- Housing of the set-up socket in a small quadcopter's tail, so that a USB-C cable can be plugged in with the body closed.
- Datum: the outer face of the wall it sits in; the cable comes square to that face.
- Wall: soft TPU, 1.4 mm thick, with an opening of 10.2 x 4.4 mm, corners rounded to 1.8 mm. It lies at the bottom of a recess 13 x 7.2 mm.
- It is fitted from outside. Behind the wall there is room for about 10 mm of depth, with a four-wire lead leaving straight back.
- Mating plug: standard USB-C, which needs a mouth 8.34 x 2.56 mm with a centre tongue 6.7 x 0.7 mm.
- Load: up to about 20 N each way as the cable is pushed in and pulled out.
- 3,000 a year.

The wall is soft, so the housing can be rigid and do its own holding. PA6 is tough enough for a snap edge, and moulding gives the flange, barb and pocket in one piece.

The body fills the 10.2 x 4.4 mm opening and runs 7.6 mm behind the wall's face. Outside, a flange 11.8 x 5.8 mm and 0.8 mm thick takes the push of the cable. It overlaps the wall by 0.7 mm or more all round and still clears the recess.

Against the pull, a barb stands out 0.4 mm all round, exactly 1.4 mm behind the flange. It tapers away toward the rear, so the housing stretches the TPU as it goes in and the wall closes behind it. A 20 N pull puts about 1.8 MPa on the barb's 11 mm²; whether the soft wall holds that is to be tested.

A tongue moulded in PA6 would have no contacts, and a solid back would give the four-wire lead no way out. So a pocket 9.1 x 3.4 mm, corners rounded to 1.4 mm, runs right through flange and body. That leaves at least 0.5 mm of PA6 round it.

A bought USB-C receptacle is glued into the pocket, its mouth flush with the flange's face: shell about 8.9 x 3.2 mm, without board tabs, complete with contacts, CC resistors and lead, and ending within the 10 mm behind the wall. It brings the mouth and tongue that the plug needs. Epoxy on the rear 4 mm of the shell, clear of the mouth, carries the cable's 20 N into the housing: over about 86 mm² that is 0.23 MPa, little for epoxy.

CAD program (FreeCAD, mm):

```python
"""USB port. Snaps into a wall from outside. The origin is on that wall; the plug comes along -z."""

import FreeCAD as App
import Part
from FreeCAD import Vector

PORT_WALL = 1.4
PORT_BODY, PORT_FLANGE, PORT_BARB, PORT_POCKET = (10.2, 4.4, 7.6), (11.8, 5.8, 0.8), 0.4, (9.1, 3.4)


def rounded_rectangle(width, height, radius, z):
    x, y = width / 2, height / 2
    a, b = x - radius, y - radius
    up = Vector(0, 0, 1)
    return Part.Wire([
        Part.makeLine(Vector(x, -b, z), Vector(x, b, z)),
        Part.makeCircle(radius, Vector(a, b, z), up, 0, 90),
        Part.makeLine(Vector(a, y, z), Vector(-a, y, z)),
        Part.makeCircle(radius, Vector(-a, b, z), up, 90, 180),
        Part.makeLine(Vector(-x, b, z), Vector(-x, -b, z)),
        Part.makeCircle(radius, Vector(-a, -b, z), up, 180, 270),
        Part.makeLine(Vector(-a, -y, z), Vector(a, -y, z)),
        Part.makeCircle(radius, Vector(a, -b, z), up, 270, 360),
    ])


(width, height, length), (*flange, lip) = PORT_BODY, PORT_FLANGE
port = Part.Face(rounded_rectangle(*flange, 2.4, 0)).extrude(Vector(0, 0, lip))
body = Part.Face(rounded_rectangle(width, height, 1.8, -length)).extrude(Vector(0, 0, length))

sections = []
for depth, barb in ((PORT_WALL, PORT_BARB), (PORT_WALL + 2, -0.1)):
    sections.append(rounded_rectangle(width + 2 * barb, height + 2 * barb, 1.8 + barb, -depth))
port = port.fuse(body).fuse(Part.makeLoft(sections, True)).removeSplitter()

# right through, for a glued-in USB-C receptacle and its lead
pocket = Part.Face(rounded_rectangle(*PORT_POCKET, 1.4, -length - 1)).extrude(Vector(0, 0, length + 1 + lip))

result = port.cut(pocket)
Part.show(result)
```
